Design the upright that carries a solar toy car's upper works. Two stand 34 mm apart. Datum: top of the floor board, midway between the axles; y to the rear, z up.

- Floor slots: 9.9 × 2.4 mm, centred at y −31 and +19.
- Solar panel: 60 × 60 × 2.5 mm, 16° nose down, middle of its underside at (−0.3, 19.6), on 1 mm foam tape.
- Front wing: underside on a 16° slope at (−46.1, 7.0), slots 8.9 × 2.4 mm.
- Spoiler: underside at (45.7, 34.4), rising 4° to the rear, slots 5.9 × 2.4 mm. All slots are 2.5 mm deep.

Keep clear of a gear of 13 mm radius centred at (41, −7.75), a 6 mm pinion at (41, 7.5), and a motor plate 16.4 wide and 15.6 high centred at y 41. The car, 0.65 N, may be lifted by panel or spoiler. It stays dry. 40,000 a year, fitted by hand.

One flat profile can hold all three upper pieces at their angles, so this is a single laser-cut board of 2.5 mm plywood.

The panel lies in a bed 60.5 mm long and 1.5 mm deep. The tape takes 1 mm of that depth and the panel sinks 0.5 mm, so the ends of the bed place it lengthwise and take knocks from front and rear instead of the tape.

Behind the panel the lower edge is cut away over the drive. It leaves 0.4 mm ahead of the motor plate and above it, and nearly 3 mm round the gear. What remains is a tail that carries the spoiler. Between this cut and the rear end of the bed, 11 mm of wood remains, ample for a 0.65 N car.

Tabs of 10, 9 and 6 mm reach through floor, wing and spoiler, with 0.4 mm chamfers to start them by hand. The nose and the tail's upper corner are rounded.

The part in CadQuery (millimetres):

```python
"""Rib, drawn flat: x is the brief's y and y is its z, so y = 0 is the top of the floor board. The tail reaches over the motor."""

import math
import cadquery as cq

PLY = 2.5  # set to each batch of sheet as measured
LEAD_IN = 0.4  # chamfer on tabs
RIB_TAB, RIB_TABS_Y = 10, (-31, 19)
RAMP_ANGLE, RAMP_H = 16, 20.2  # height midway between the axles
NOSE_Y, NOSE_R = -53.3, 2.6
RAMP_END_Y, POST_Y, POST_R = 34, 41.5, 18
HEEL_Y, NOTCH_Y, NOTCH_H = 27, 32.4, 7
TAIL_Y, TAIL_H, TAIL_R = 58, 16, 7.5
SPOILER_Y, SPOILER_H, SPOILER_ANGLE, SPOILER_TAB = 45.7, 34.4, 4, 6
WING_AT, WING_TAB = -48, 9  # along the ramp
PANEL, PANEL_AT = 60, -0.5  # along the ramp
PANEL_SUNK, PANEL_PLAY = 0.5, 0.5  # below the ramp, and between the bed's ends
TAPE_SIZE = (3, 58, 1)
BED_DEPTH = PANEL_SUNK + TAPE_SIZE[2]


def tab(length):
    """A tab that stands on y = 0 and reaches through one board."""
    return (
        cq.Workplane("XY")
        .box(length, 2 * PLY, PLY, centered=(True, True, False))
        .edges("|Z and >Y")
        .chamfer(LEAD_IN)
    )


def place(part, at, angle):
    """The part turned in the sheet's plane, then moved to a point of it."""
    return part.rotate((0, 0, 0), (0, 0, 1), angle).translate((at[0], at[1], 0))


def polar(radius, angle):
    return radius * math.cos(angle), radius * math.sin(angle)


def on_slope(origin, angle, along, above=0):
    """A point of a line through origin that rises at that angle."""
    c, s = polar(1, math.radians(angle))
    return origin[0] + along * c - above * s, origin[1] + along * s + above * c


def ramp_height(y):
    return RAMP_H + y * math.tan(math.radians(RAMP_ANGLE))


def seat_height(y):
    return SPOILER_H + (y - SPOILER_Y) * math.tan(math.radians(SPOILER_ANGLE))


rib = (
    cq.Workplane("XY")
    .polyline([
        (NOSE_Y, 0), (HEEL_Y, 0), (NOTCH_Y, NOTCH_H), (NOTCH_Y, TAIL_H), (TAIL_Y, TAIL_H),
        (TAIL_Y, seat_height(TAIL_Y)), (POST_Y, seat_height(POST_Y)),
        (RAMP_END_Y, ramp_height(RAMP_END_Y)), (NOSE_Y, ramp_height(NOSE_Y)),
    ])
    .close()
    .extrude(PLY)
)
rib = rib.edges("|Z").edges(">Y").fillet(TAIL_R)
rib = rib.edges("|Z").edges("<X").fillet(NOSE_R)
rib = (
    rib.edges("|Z")
    .edges(cq.selectors.NearestToPointSelector((RAMP_END_Y, ramp_height(RAMP_END_Y), PLY / 2)))
    .fillet(POST_R)
)

bed = cq.Workplane("XY").box(PANEL + PANEL_PLAY, 2 * BED_DEPTH, PLY, centered=(True, True, False))
rib = rib.cut(place(bed, on_slope((0, RAMP_H), RAMP_ANGLE, PANEL_AT), RAMP_ANGLE))

for y in RIB_TABS_Y:
    rib = rib.union(place(tab(RIB_TAB), (y, 0), 180))
rib = rib.union(place(tab(WING_TAB), on_slope((0, RAMP_H), RAMP_ANGLE, WING_AT), RAMP_ANGLE))
rib = rib.union(place(tab(SPOILER_TAB), (SPOILER_Y, SPOILER_H), SPOILER_ANGLE))

result = rib
```
